In a walking toy dog, a push rod swings each hind leg through 22°. Your piece is the hip: it takes the rod's push inside the body and turns the leg outside. Heights are from the hip's axis, distances from the dog's middle.

- Rod: 1 thick at 12.9 to 13.9. Its eye, 3.4 in a ring 5.6 across, sits 6.6 above the axis.
- Bearing: a 7.2 mm bore in the body, from 15.6 to 18.8.
- Leg: a hole from 19.0 to 25.3, 6.7 across with flats 5.1 apart, closed by a 2 × 10 screw with a 7.5 flange.
- Cell bay: its wall is 12.65 from the middle. Its roof passes 2.0 below the axis at 10.15 and falls away outward.

A twist of 0.34 N m on the leg puts 52 N on the rod. A 70 N pull on the paw draws the piece outward with about 300 N. Make 400,000 a year.

The bay decides the shape. Inside 12.65 the piece may reach only 2.0 below the axis, so the arm starts from a circle centred 1.6 above it and ends 1.8 below. Outside the bay there is room for a hub 8.4 across. Its centre lies 0.65 low, so that it clears the rod's eye by 0.25.

The rod's pin is 3.2 across. With 52 N acting 0.65 from its root it bends to about 10 MPa.

A 7 mm journal runs in the body, with 0.35 of end play between hub and leg. A key 6.6 across with two flats 5 apart drives the leg. The leg's screw runs through the key and the journal: 300 N on 8.2 mm of full thread is 6 MPa. The hub passes that pull to the body at about 20 MPa.

Acetal suits a dry bearing and holds the thread. The mould parts at the arm's face, and is gated at the arm's end.

The part in build123d (millimetres):

```python
"""Hip lever. z is the distance from the dog's middle; the arm points along +y. The screw runs through the key and the journal."""

import math
from build123d import *

DRAFT = 0.7
LEAD_IN = 0.3
PILOT_D = 1.6
HIP_PAD_Y = 15.6
LEG_Y = 22.2
HIP_FACE = 3.2
HIP_PAD = -3.1
END_PLAY = 0.15
LEVER = 6.6
LEVER_PIN_D = 3.2
JOURNAL_D = 7
KEY_FLATS = 5
LEVER_ARM, LEVER_HUB = [(1.6, 3.4), (LEVER, 2.6)], (-0.65, 4.2)  # height above the hip, radius
LEVER_Y = (10.15, 12.75, HIP_PAD_Y - END_PLAY)  # arm, hub, journal


def tan(degrees):
    return math.tan(math.radians(degrees))


def turned(a, b, degrees):
    """The point (a, b) turned from the first axis toward the second."""
    c, s = math.cos(math.radians(degrees)), math.sin(math.radians(degrees))
    return a * c - b * s, a * s + b * c


def post(a, b, d, draft=DRAFT):
    """A round post or bore, d across at a, that grows by its draft toward b."""
    way = Vector(b) - Vector(a)
    plane = Plane(a, z_dir=way)
    return Solid.make_cone(d / 2, d / 2 + way.length * tan(draft), way.length, plane) if draft else Solid.make_cylinder(d / 2, way.length, plane)


def rib(x, y, z, along="Z", draft=DRAFT):
    """A rib or pocket between these limits, that grows by its draft from the first limit along its axis to the second."""
    k, spans, ends = "XYZ".index(along), (x, y, z), []
    (a0, a1), (b0, b1) = sorted(spans[k - 2]), sorted(spans[k - 1])
    for level in spans[k]:
        g = abs(level - spans[k][0]) * tan(draft)
        corners = [(level, a, b) for a, b in ((a0 - g, b0 - g), (a1 + g, b0 - g), (a1 + g, b1 + g), (a0 - g, b1 + g))]
        ends.append([c[-k:] + c[:-k] for c in corners])
    walls = [[ends[0][i - 1], ends[0][i], ends[1][i], ends[1][i - 1]] for i in range(4)]
    return Solid(Shell([Face(Wire.make_polygon(corners)) for corners in ends + walls])).fix()


def stud(tip, root, d, draft=0.0):
    """A pin with a lead-in at its tip."""
    pin = post(tip, root, d, draft)
    return pin.chamfer(LEAD_IN, None, [pin.edges().filter_by(GeomType.CIRCLE).sort_by_distance(Vector(tip))[0]])


def about(middle, size):
    return middle - size / 2, middle + size / 2


def key_section(tip, root, play=0.0):
    """The hip's two-flat key, or its hole, drafted toward the tip."""
    return post((0, 0, tip), (0, 0, root), JOURNAL_D - 0.4 + play).intersect(rib(about(0, KEY_FLATS + play), about(0, JOURNAL_D + 1), (tip, root)))[0]


arm, hub, journal = LEVER_Y
shoulder, end = LEG_Y - HIP_FACE, LEG_Y - HIP_PAD - END_PLAY
(low, wide), (high, narrow) = LEVER_ARM
slope = math.degrees(math.asin((wide - narrow) / (high - low)))
with BuildPart() as lever:
    with BuildSketch(Plane.XY.offset(arm)):
        for y, r in LEVER_ARM:
            with Locations((0, y)):
                Circle(r)
        flank = [(turned(r, 0, slope)[0], y + turned(r, 0, slope)[1]) for y, r in LEVER_ARM]
        Polygon(*flank, *[(-x, y) for x, y in flank[::-1]], align=None)
    extrude(amount=hub - arm)
    add([post((0, LEVER_HUB[0], hub), (0, LEVER_HUB[0], journal), 2 * LEVER_HUB[1], 0), stud((0, LEVER, journal - 0.05), (0, LEVER, hub), LEVER_PIN_D)])
    add([post((0, 0, journal), (0, 0, shoulder), JOURNAL_D, -DRAFT), key_section(end, shoulder)])
    add([post((0, low / 2, arm), (0, low / 2, hub + 1), 2.8, -2), post((0, 0, end), (0, 0, journal - 0.7), PILOT_D + 0.12, -DRAFT)], mode=Mode.SUBTRACT)

result = lever.part
```
